Each handle of the scooter has a trigger that the fingers pull back. Datum: the pivot; u runs outward along the handle, y backward. The two handles mirror each other.

- Pivot: bosses 14.8 apart, with conical seats 3.9 wide at the face and 2.3 at 3.2 deep.
- Handle window: u -3.9 to 38; 13.7 high at the pivot, 21 from u 13 to 35.5, then closing to its end.
- Stops at u 39 to 41.5: y -1.8 at rest, y 5.1 pressed, which is 7 degrees.
- Return spring: 5.4 outside, 22.2 long at rest, at u 22.7, rear end at y 7.2.
- Sensor: face at y 6.7, u 30.5. It needs a 5 x 3 magnet about 3 away when pressed.
- Lock post: its outer side is at u 13.0. Locked, it spans y 14.5 to 20.9 and must block the trigger; free, it starts at y 20.5.

Fingers pull with 44 N at u 25. Salt water. 40,000 a year.

One shape serves both hands because it is symmetrical above and below its middle plane. It is a hollow lever with 1.8 walls and four ribs for grip, moulded in PBT-GF30, which stays stiff in water. The mould parts through the pivot's axis and needs no slide.

Conical pins, 3.8 tapering to 2.2, drop into the seats between the two shells. A tab 6 wide and 1.8 thick meets both stops. Pressed, its end takes 44 × 25 / 41 = 27 N, 4.5 mm from its root: 27 × 4.5 / 3.24 mm³ = 37 MPa.

The magnet lies flush in the back face, 6.7 from the sensor at rest and 3.0 when pressed. A rib inside carries the spring's seat and peg.

A web nearer the pivot runs on backward as a fin to y 18. Locked, its inner edge meets the post after 0.5. The post then pushes with 44 × 25 / 16 = 69 N, so the fin widens toward its root and stays near 30 MPa.

CAD program (CadQuery, mm):

```python
"""Trigger."""

import math
import cadquery as cq

FORE = (0, -1, 0)
AFT = (0, 1, 0)
DRAFT = 0.7
PIN_DRAFT = 0.5
GLUE_GAP = 0.1
TRIGGER = [(1, -37, 5.8), (5, -36, 6), (8, -28, 10), (16, -24, 10), (25, -23.5, 10), (33, -23, 10)]
TRIGGER_END, TRIGGER_WALL, TRIGGER_RIBS = 37, 1.8, (18, 22.7, 27.4, 32.1)
HUB_HALF, SPRING_U, MAGNET_U, SPRING_SEAT = 7.2, 22.7, 30.5, -15
FIN = [(0, 6.1, 17.8, 2.5), (13.5, 13.4, 17.65, 2.2), (18, 13.5, 17.6, 2.1)]  # the lock's fin: y, from, to, thickness
MAGNET_D = 5
MAGNET_H = 3


def curve(points):
    """A smooth cubic that the nine points guide; it starts and ends on the first and the last."""
    a, b, c, d, e, f, g, h, i = points
    knots = [a, (b * 3 + c * 7 + d * 2) * (1 / 12), (c + d * 4 + e) * (1 / 6), (d + e * 4 + f) * (1 / 6),
             (e + f * 4 + g) * (1 / 6), (f * 2 + g * 7 + h * 3) * (1 / 12), i]
    return cq.Edge.makeSpline(knots, tangents=[(b - a) * 3, (i - h) * 3], parameters=[float(k) for k in range(7)], scale=False)


def blend(loops, count=7):
    """Loops along the Bezier curve that the given loops guide."""
    def at(rows, t):
        return rows[0] if len(rows) == 1 else at([[p + (q - p) * t for p, q in zip(a, b)] for a, b in zip(rows, rows[1:])], t)
    return [at(loops, k / (count - 1)) for k in range(count)]


def lofted(*runs):
    """One solid through runs of loops that follow each other; the first loop and the last are flat."""
    wires = [[cq.Wire.assembleEdges([curve(loop), cq.Edge.makeLine(loop[-1], loop[0])]) for loop in run] for run in runs]
    sides = [face for run in wires for face in cq.Solid.makeLoft(run).Faces() if face.geomType() != "PLANE"]
    ends = [cq.Face.makeFromWires(wire) for wire in (wires[0][0], wires[-1][-1])]
    return cq.Solid.makeSolid(cq.Shell.makeShell([ends[0], *sides, ends[1]]))


def post(at, d, length, way):
    """A boss or a core pin: d across at its root, and drafted."""
    return cq.Solid.makeCone(d / 2, d / 2 - length * math.tan(math.radians(DRAFT)), length, cq.Vector(*at), cq.Vector(*way))


def trigger_loop(u, front, half, skew=0, shoulder=0.86):
    side = [(2, half), (front * 0.3, half + front * 0.005), (front + 5, half * shoulder + front * 0.015), (front + 0.6, half * shoulder * 0.62)]
    return [cq.Vector(u + skew * y, y, w) for y, w in [*side, (front - 0.4, 0), *((y, -w) for y, w in side[::-1])]]


def fin(y, start, stop, thick):
    return cq.Wire.makePolygon([cq.Vector(u, y, w * thick / 2) for u, w in ((start, -1), (stop, -1), (stop, 1), (start, 1))], close=True)


rows = [trigger_loop(*row) for row in TRIGGER]
(_, tip, tip_half), (_, end, end_half) = TRIGGER[0], TRIGGER[-1]
nose = blend([trigger_loop(-2, tip + 3, 1, -0.04), trigger_loop(-1.2, tip, tip_half, -0.02), rows[0]], 5)
finish = blend([rows[-1], trigger_loop(TRIGGER_END - 1.5, end + 0.2, end_half, 0.03), trigger_loop(TRIGGER_END, end + 3.5, 2, 0.07)], 5)
hollow = [trigger_loop(u, front + TRIGGER_WALL + 0.6, half - TRIGGER_WALL) for u, front, half in TRIGGER[1:-1]]
hollow = [trigger_loop(2.4, tip + 2.6, tip_half - TRIGGER_WALL, -0.012), *hollow,
          trigger_loop(TRIGGER_END - 3, end + 2.4, end_half - TRIGGER_WALL, 0.03)]
spine = blend(rows, 80)
pad = lambda u: min(spine, key=lambda loop: abs(loop[0].x - u))[4].y + 0.4
shell = lofted(nose, blend(rows, 11), finish)
ribs = [lofted(blend([trigger_loop(u - 1.6, pad(u - 1.6) + 0.5, end_half - 1.3), trigger_loop(u, pad(u) - 3.2, end_half + 0.5, 0, 1.12),
                      trigger_loop(u + 1.6, pad(u + 1.6) + 0.5, end_half - 1.3)], 5)) for u in TRIGGER_RIBS]
hub = (
    cq.Workplane("XZ")
    .polyline([(0, -HUB_HALF - 3), (1.1, -HUB_HALF - 3), (1.9, -HUB_HALF), (2.3, -HUB_HALF), (2.3, HUB_HALF), (1.9, HUB_HALF),
               (1.1, HUB_HALF + 3), (0, HUB_HALF + 3)])
    .close()
    .revolve(360, (0, 0, 0), (0, 1, 0))
)
trigger = (
    cq.Workplane(obj=shell.fuse(*ribs).clean())
    .cut(lofted(blend(hollow, 9)))
    .cut(cq.Workplane("XY").box(200, 20, 100).translate((0, 10, 0)))
    .union(hub)
)

# Inside: a web, the spring's seat and peg, the magnet's tube; behind: the web runs on as the lock's fin, and a stop tab
_, start, stop, thick = FIN[0]
root, draw = end - 3, -tip * math.tan(math.radians(PIN_DRAFT))
inside = [
    cq.Solid.makeLoft([fin(tip, start - draw, stop + draw, thick + 2 * draw), fin(*FIN[0])]),
    cq.Workplane("ZX", origin=(SPRING_U, root, 0)).rect(9, 2).extrude(SPRING_SEAT - root, taper=DRAFT).val(),
    post((MAGNET_U, root, 0), 8.3, -root, AFT),
]
room = shell.translate(cq.Vector(0, 0.9, 0))
for feature in inside:
    trigger = trigger.union(cq.Workplane(obj=feature).intersect(room))
peg = cq.Workplane("ZX", origin=(SPRING_U, SPRING_SEAT, 0)).rect(3.7, 1.7).extrude(5, taper=3)
magnet = cq.Workplane("ZX", origin=(MAGNET_U, -MAGNET_H, 0)).circle(MAGNET_D / 2 + GLUE_GAP).extrude(3)
stop_tab = cq.Workplane("XZ", origin=(TRIGGER_END + 1.5, 0, 0)).rect(6, 6).extrude(1.8, taper=DRAFT)
trigger = (
    trigger.union(peg)
    .cut(magnet)
    .cut(post((MAGNET_U, -MAGNET_H, 0), 4.2, 17.5, FORE))
    .union(cq.Workplane(obj=cq.Solid.makeLoft([fin(*row) for row in FIN], True)))
    .union(stop_tab)
)

result = trigger
```
